- Backing for a rubber wiper on the end of a small rail carriage. Rubber is moulded onto it and must bond.
- Datum: rail foot z = 0, rail centre x = 0.
- Rail, which passes through: 12 wide, 8 high. Metal must never touch it.
- Plastic cap behind: flat, 26.4 wide, z = 3 to 12.4, top corners cut 1.3. Rubber must wrap the plate's edge within this outline.
- Two M1.6 screws at x = ±7.7, z = 10.1, heads 3.2 across, clamp with about 150 N each. They also centre the wiper, within 0.05.
- Oil needle, 1.2 across, enters at x = 0, z = 10.5.
- Spring wire hooks lie flush in the cap at z = 5.7 and touch its face at x = ±8.45; they must be held down there.
- Oily workshop air. Annual need: 200,000.

A flat piece with three holes is a stamping: pierced, then blanked, from 0.4 mm DC01. Phosphating gives the rubber a surface to bond to. Steel under the screw heads takes the clamping force, so the rubber isn't crushed.

The outline stays 0.5 inside the cap's, which leaves a rubber rim all round. The opening stands 1 mm off the rail, 14 wide and up to z = 9, so there is room for a lip and no metal near the track. The legs beside it start at x = 7 and cover the wire hooks where they reach the cap's face.

The screw holes are 1.7, only 0.05 a side over the screws' nominal 1.6. Left to themselves, the screws would miss the 0.05 asked for: a standard M1.6 thread (6g) is 1.496 to 1.581 across its crests, so the play is 0.06 to 0.10 a side, up to 0.05 too much. Holes under 1.6 would cure it, but leave the largest screws less than 0.02 in all, too little for two holes that must match two threads. So the holes are 1.7, and the wiper is fitted with a gauge in the rail's place, which holds it central within 0.05 while the screws are tightened. The play lets the gauge shift it by 0.06 or more each way. The screws then keep it there: they clamp with 2 × 150 = 300 N, so at a friction of 0.1 it takes 30 N to move the plate, far more than a thin rubber lip pushes. The oil hole is 1.5. The narrowest web, 0.65 above the oil hole, is still wider than the sheet is thick, so it pierces cleanly.

CAD program (OpenSCAD, mm):

```openscad
// Seal plate. The screw heads bear on it, and it holds the wires' hooks down in their grooves.

$fn = 96;

RAIL_W = 12;
RAIL_H = 8;
RAIL_CHAMFER = 0.4;
BODY_FOOT = 3;
BODY_CHAMFER = 0.4;
SCREW_X = 7.7;
SCREW_Z = 10.1;
CAP_W = 26.4;
CAP_TOP = 12.4;
CAP_CHAMFER = 1.3;
OIL_D = 1.5;
OIL_Z = 10.5;
PLATE_T = 0.4;  // steel backing
PLATE_INSET = 0.5;
PLATE_GAP = 1;
PLATE_HOLE = 1.7;  // close on the screws, which alone centre the lip only to about 0.1: a gauge centres it while they are tightened

// Outline that cap, seal and seal plate share.
module end_outline(inset = 0) {
    w = CAP_W / 2;
    offset(delta = -inset)
        polygon([
            [-w + BODY_CHAMFER, BODY_FOOT],
            [w - BODY_CHAMFER, BODY_FOOT],
            [w, BODY_FOOT + BODY_CHAMFER],
            [w, CAP_TOP - CAP_CHAMFER],
            [w - CAP_CHAMFER, CAP_TOP],
            [-w + CAP_CHAMFER, CAP_TOP],
            [-w, CAP_TOP - CAP_CHAMFER],
            [-w, BODY_FOOT + BODY_CHAMFER]
        ]);
}

// Room for the rail.
module rail_opening(gap) {
    w = RAIL_W + 2 * gap;
    h = 2 * (RAIL_H + gap);
    c = RAIL_CHAMFER + gap / 2;
    hull() {
        square([w - 2 * c, h], center = true);
        square([w, h - 2 * c], center = true);
    }
}

module plate_outline() {
    difference() {
        end_outline(PLATE_INSET);
        rail_opening(PLATE_GAP);
    }
}

module plate() {
    rotate([90, 0, 0])
        linear_extrude(PLATE_T)
            difference() {
                plate_outline();
                for (x = [SCREW_X, -SCREW_X])
                    translate([x, SCREW_Z])
                        circle(d = PLATE_HOLE);
                translate([0, OIL_Z])
                    circle(d = OIL_D);
            }
}

plate();
```
